A countertop roasting machine stands on a flat welded frame, and we need the cross member at its front. It joins two parallel side members whose inner faces are 616 mm apart; they are 40 mm high, and top and bottom must be flush with them. A bridge that carries a loaded spit stands on its top, centred and 156 mm wide, and puts half of 166 kg on it, about 815 N. A lengthwise member 40 mm square butts against its rear face, 100 mm left of the middle, and brings up to 450 N more. A thin floor sheet is screwed up against its underside with ST4.2 sheet screws at the middle and 250 mm to either side. The area gets salt, fat and washing water. We build 200 machines a year, with one of these in each.

The member is a beam 616 mm long with its load near the middle. I take it as simply supported with all 1265 N at the centre, which is worse than the real case: 1265 x 616 / 4 = 195 N m.

Square tube of 40 x 40 x 2 in stainless 304 matches the side members' height. Its section modulus, less the middle screw hole, is about 3400 mm³, so the stress is 57 MPa, far below yield. A closed section also resists twist if the bridge loads it off centre.

The ends are sawn square and butt against the side members for welding. Three 3.3 mm holes in the lower wall are pilots for the sheet screws, and the 2 mm wall gives them enough thread. Sawing and drilling in a jig is all it needs.

The model, in FreeCAD:

```python
"""Front tube, with its origin at its middle. Its length lies along Z, which points to the machine's right; Y points up and X to the rear, so the holes' way BACK is up here."""

import FreeCAD as App
import Part
from FreeCAD import Vector

BACK = Vector(0, 1, 0)
WALL = 2
TAPPER_PILOT = 3.3
BASE_X = 350
BASE_Y = (-135, 620)
TUBE = 40
FRAME_X = BASE_X - WALL - TUBE / 2
FLOOR_SCREWS = [(x, y) for x in (-250, 0, 250) for y in (BASE_Y[0] + TUBE / 2, BASE_Y[1] - TUBE / 2)]


def size(span):
    return abs(span[1] - span[0])


def about(centre, width):
    return centre - width / 2, centre + width / 2


def holes(shape, d, points, way, depth):
    return shape.cut([Part.makeCylinder(d / 2, depth, p, way) for p in points])


def rounded_bar(width, height, radius, span):
    """Solid bar along Z with its four long edges rounded."""
    bar = Part.makeBox(width, height, size(span), Vector(-width / 2, -height / 2, span[0]))
    middle = (span[0] + span[1]) / 2
    return bar.makeFillet(radius, [e for e in bar.Edges if abs(e.CenterOfMass.z - middle) < 1e-6])


def tube(width, height, wall, span, radius=None):
    """Rectangular hollow section along Z."""
    radius = radius or 1.5 * wall
    outside = rounded_bar(width, height, radius, span)
    inside = rounded_bar(width - 2 * wall, height - 2 * wall, radius - wall, span)
    return outside.cut(inside)


result = tube(TUBE, TUBE, WALL, about(0, 2 * FRAME_X - TUBE))
result = holes(result, TAPPER_PILOT, [Vector(0, -TUBE / 2, x) for x, _ in FLOOR_SCREWS[::2]], BACK, WALL)

Part.show(result)
```
